- Purpose: slow the heat flow between the hot base of a vacuum pump and its water-cooled column, while holding the two square and at a fixed distance.
- Datum: the column's axis and the upper face of its flange.
- Column, below: flange 172 mm across, with a 109.84 mm spigot rising through the middle.
- Base, above: a flat seat in a 175 mm recess.
- Six M6 screws on a 160 mm circle, every 60°, pass from column to base.
- A 110 × 4 mm O-ring lies round the spigot, between flange and seat. It needs 20 to 28% squeeze against a metal stop, and an outer wall.
- Heat: a 750 W heater must hold the base at 80 °C with water at 15 °C, yet some heat from pumping must be able to leave.
- Load: screw clamping, plus about 1.1 kN of air pressure on the column.
- 400 a year.

The heater can hold 80 °C only if the whole path passes less than 750 / (80 − 15) = 11.5 W/K. That calls for a poor conductor which still clamps hard. Stainless 304 conducts about 15 W/mK, roughly an eleventh of aluminium's figure, and doesn't creep under the screws as a plastic would.

The ring is laser-cut from 3 mm sheet. That thickness squeezes the 4 mm cord by 25%, so the ring is also the seal's metal stop. Its 120.4 mm bore is the seal's outer wall: beside the spigot it leaves a room of 5.28 × 3 mm, which the cord fills to 79%.

The outside matches the flange at 172 mm, and six 6.6 mm holes pass the screws.

The ring alone would pass 15 × 0.0118 / 0.003 = 59 W/K. The rest of the resistance has to come from its two dry joints and the path to the water, so the total needs a test.

The model, in CadQuery:

```python
"""Heat break."""

from math import cos, radians, sin
import cadquery as cq

CLEAR = {3: 3.4, 4: 4.5, 5: 5.5, 6: 6.6, 8: 9, 16: 17}


def circle(pcd, n, start=0):
    return [(pcd / 2 * cos(a), pcd / 2 * sin(a)) for a in (radians(start + 360 * k / n) for k in range(n))]


SEAT_D = 172
SPIGOT_D = 110
SEAT_BOLTS = circle(160, 6)
HEAT_BREAK_H = 3  # the whole path from the base to the water is meant to pass 8 W/K: a pumping load can leave, and the heater still holds 80 C

holes = SEAT_BOLTS
d = CLEAR[6]

result = (
    cq.Workplane("XY")
    .circle(SEAT_D / 2)
    .circle((SPIGOT_D + 10.4) / 2)
    .extrude(HEAT_BREAK_H)
    .cut(cq.Workplane("XY").pushPoints(holes).circle(d / 2).extrude(HEAT_BREAK_H))
)
```
